Tools bolt to this last piece of a robot's wrist, to ISO 9409-1-100-6-M8: a 63 H7 pilot, an 8 H7 pin hole and six M8 threads on a 100 mm circle. It sits on a reducer's output, which has an 86 mm face, a 44 mm centring bore and eight M5 threads on a 77 mm circle. A fixed ring surrounds that face, from 86.6 to 130 mm diameter, and stands 2 mm proud of it; it has a 6 mm hole, 50 mm from the axis and opposite the tool's pin, for setting the axis to zero. The tool weighs 40 kg. The flange passes a 15 kN press force and 204 N m of twist. We need 60 a year.

Both bolt circles have to fit in one disc. The reducer's screws are sunk 15 mm below the tool face, which keeps their heads clear of any tool and leaves 12 mm under them. Their counterbores lie between the 63 mm pilot and the M8 threads. At 204 N m each M5 has to hold 204 / (8 × 0.0385) = 660 N by friction; tightened to 9 N m it clamps with about 9 kN, good for 1.1 kN at a friction of 0.12.

The disc is 27 mm thick and 118 mm across, short of the standard's 125 because tools centre in the pilot. It is turned from C45, which holds the M8 threads well through many tool changes. Its back steps down to 86 mm for the first 3 mm, so the wide part runs 1 mm clear of the fixed ring. A 44 mm spigot centres it. A 6 mm hole goes right through, and a pin in it finds the ring's hole at zero.

CAD program (build123d, mm):

```python
"""Tool flange. ISO 9409-1-100-6-M8: pilot 63 H7, dowel hole 8 H7, six M8 on a 100 circle."""

import math
from build123d import *

def ring(diameter, count, first=0.0):
    """Spots evenly spaced on a pitch circle."""
    return polar(diameter, [first + 360 * k / count for k in range(count)])


def polar(diameter, angles):
    return [(diameter / 2 * math.cos(math.radians(a)), diameter / 2 * math.sin(math.radians(a))) for a in angles]


PITCH = {3: 0.5, 4: 0.7, 5: 0.8, 6: 1, 8: 1.25, 10: 1.5, 12: 1.75, 16: 2, 20: 2.5}
CLEAR = {3: 3.4, 4: 4.5, 5: 5.5, 6: 6.6, 8: 9, 10: 11, 12: 13.5, 16: 17.5, 20: 22}
SINK_D = {4: 8, 5: 9.5, 6: 11, 10: 18, 12: 20}
LEAD_IN = 0.5                   # chamfer on seats and spigots
SLIP = 0.04                     # a pilot's clearance, off the shaft
MASTER_D = 6                    # reamed holes for the pin that masters a wrist axis
UNIT_OUT = 86
UNIT_PILOT = 44
OUTPUT_BOLTS = ring(77, 8, 22.5)
TOOL_MASTER = [(-50, 0)]
OUTPUT_GRIP = 12
TOOL_D, TOOL_T, TOOL_RECESS = 118, 27, 8
TOOL_HOLES, TOOL_DOWEL, TOOL_PILOT = ring(100, 6, 30), [(50, 0)], 63        # ISO 9409-1-100-6-M8
FACING = {"+X": Rot(0, 90, 0), "-X": Rot(0, -90, 0), "+Y": Rot(-90, 0, 0), "-Y": Rot(90, 0, 0), "+Z": Rot(0, 0, 0), "-Z": Rot(180, 0, 0)}


def on(side, level, spots=((0, 0),)):
    """Places on the face that looks toward side; a spot gives the other two coordinates in x, y, z order."""
    k = "XYZ".index(side[1])
    return [Pos(*spot[:k], level, *spot[k:]) * FACING[side] for spot in spots]


def sketch(points):
    """A face through corners (x, y), or (x, y, r): rounded with r, or chamfered by -r."""
    edges, ends = [], []
    for k, (x, y, *size) in enumerate(points):
        here, r = Vector(x, y), size[0] if size else 0
        a, b = ((Vector(*points[j][:2]) - here).normalized() for j in (k - 1, (k + 1) % len(points)))
        half = math.radians(a.get_angle(b)) / 2
        back = r / math.tan(half) if r > 0 else -r
        ends.append((here + a * back, here + b * back))
        if r > 0:
            edges.append(Edge.make_three_point_arc(ends[-1][0], here + (a + b).normalized() * (r / math.sin(half) - r), ends[-1][1]))
        elif r:
            edges.append(Edge.make_line(*ends[-1]))
    edges += [Edge.make_line(ends[k - 1][1], ends[k][0]) for k in range(len(ends)) if (ends[k - 1][1] - ends[k][0]).length > 1e-6]
    face = Face(Wire(edges))
    return face if face.normal_at().Z > 0 else -face


def turned(*points, at=(Location(),), mode=Mode.ADD):
    """A half section of corners (diameter, z) or (diameter, z, chamfer), revolved about z at each place."""
    body = Solid.revolve(Rot(90, 0, 0) * sketch([(d / 2, z, *(-c for c in edge)) for d, z, *edge in points]), 360, Axis.Z)
    with Locations(*at):
        add(body, mode=mode)


def bored(places, *steps, lead=0.0):
    """A hole of flat-bottomed steps (diameter, depth) into each place, with a lead-in at its mouth."""
    points, depth = [(0, 0)], 0
    for d, deeper in steps:
        points += [(d + 2 * lead, 0), (d, -lead)] if lead and not depth else [(d, -depth)]
        points.append((d, -deeper))
        depth = deeper
    turned(*points, (0, -depth), at=places, mode=Mode.SUBTRACT)


def core_d(m, pitch=None):
    return round(m - (pitch or PITCH[m]), 1)


def tapped(places, m, depth):
    """A blind thread, drilled three pitches deeper."""
    bored(places, (m, depth), (core_d(m), depth + 3 * PITCH[m]))


def sunk(places, m, thickness, grip):
    """A counterbored clearance hole that leaves grip under the head."""
    bored(places, (SINK_D[m], thickness - grip), (CLEAR[m], thickness))


with BuildPart() as p:
    turned((0, -3), (UNIT_PILOT - SLIP, -3, LEAD_IN), (UNIT_PILOT - SLIP, 0), (UNIT_OUT, 0), (UNIT_OUT, 3), (TOOL_D, 3, LEAD_IN),
           (TOOL_D, TOOL_T, 1.5), (0, TOOL_T))
    bored(on("+Z", TOOL_T), (TOOL_PILOT, TOOL_RECESS), lead=LEAD_IN)
    sunk(on("+Z", TOOL_T, OUTPUT_BOLTS), 5, TOOL_T, OUTPUT_GRIP)
    tapped(on("+Z", TOOL_T, TOOL_HOLES), 8, 14)
    bored(on("+Z", TOOL_T, TOOL_DOWEL), (8, 10))
    bored(on("+Z", TOOL_T, TOOL_MASTER), (MASTER_D, TOOL_T))

result = p.part
```
